Design the cover for a service hatch that also carries a small circuit board, so that both come out together. The board's Hall switches sense magnets on a disc turning above it. Dimensions are from the centre of the hatch, on its outer seat face.
- Seat: a flat 88 wide and 37 high, milled up to 8 deep into a round drum, so that a shoulder stands above and below it, with an opening of 68 × 29 and M3 threads at ±39 sideways.
- Board: 36 × 24 × 1.6, lying level, underside 7.5 above centre. Its two M3 screws are at ±14, 5 mm inside the seat face. Its plug hangs below it, from 16.7 mm inside the seat face inwards.
- The magnets' face is 12.5 above centre, and the gap to the board must hold at 3.4.
- No load but handling; dusty workshops. 40 a year.

Within the part, the gap depends on the height of one surface, so plate and ledge are milled from one piece of 6061. A bent sheet bracket would add its bend tolerance to the 3.4 mm.

The plate is 86 × 36 × 3, which leaves 0.5 mm above and below on the flat, and two 3.4 mm holes take its screws. Their play lets the plate sit 0.2 mm high or low, and the gap changes with it, so a 0.5 mm feeler lies between the plate's lower edge and the flat's shoulder while they are tightened. Behind it a ledge as wide as the board reaches 9 mm inwards, with its top 7.5 above centre. It ends almost 8 mm short of the plug, so the lead can hang straight down.

The ledge is 8 thick and tapped M3 right through at ±14. It lies between +7.5 and −0.5, so it passes through the opening with the board on top, and the whole thing draws straight out. It is anodised black.

CAD program (CadQuery, mm):

```python
"""Limit carrier. The origin is the centre of the hatch on its seat face; y points up and z outward."""

import cadquery as cq

CLEARANCE = {2.5: 2.9, 3: 3.4, 4: 4.5, 5: 5.5, 6: 6.6}  # ISO 273 medium
FLANGE_T = 20
DRUM_H = 175
DRUM_TOP = FLANGE_T + DRUM_H
PANEL_R = 3
HATCH_Y = 119
HATCH_Z = 149.5
FLAG_T = 12
LABYRINTH = 1
FLAG_Z = DRUM_TOP - LABYRINTH - FLAG_T
AZIMUTH_TRACK = 100  # the limit switches' distance from the disc's axis
CARRIER_W = 86
CARRIER_H = 36
CARRIER_T = 3
CARRIER_SCREW = 39
LEDGE_OUT = 9
LEDGE_T = 8
HALL_GAP = 3.4  # from a limit board to the face that carries its magnets
BOARD_T = 1.6
LIMIT_W = 36
LIMIT_SCREWS = [(-14, 8), (14, 8)]
LIMIT_ROW = -6
SCREW = 3

CARRIER_SCREWS = [(-CARRIER_SCREW, 0), (CARRIER_SCREW, 0)]
LEDGE_Y = FLAG_Z - HALL_GAP - BOARD_T - FLANGE_T - HATCH_Z
CARRIER_THREADS = [(x, AZIMUTH_TRACK - LIMIT_ROW + y - HATCH_Y) for x, y in LIMIT_SCREWS]


def make_limit_carrier():  # shuts the hatch, and takes the azimuth limit board out with it
    plate = (
        cq.Workplane("XY")
        .rect(CARRIER_W, CARRIER_H)
        .extrude(CARRIER_T)
        .edges("|Z")
        .fillet(PANEL_R)
    )
    ledge = (
        cq.Workplane("XY")
        .center(0, LEDGE_Y - LEDGE_T / 2)
        .rect(LIMIT_W, LEDGE_T)
        .extrude(-LEDGE_OUT)
    )
    clearance_holes = (
        cq.Workplane("XY")
        .pushPoints(CARRIER_SCREWS)
        .circle(CLEARANCE[SCREW] / 2)
        .extrude(CARRIER_T)
    )
    threads = (
        cq.Workplane("XZ", origin=(0, LEDGE_Y, 0))
        .pushPoints(CARRIER_THREADS)
        .circle(SCREW / 2)
        .extrude(LEDGE_T)
    )
    return plate.union(ledge).cut(clearance_holes).cut(threads)


result = make_limit_carrier()
```
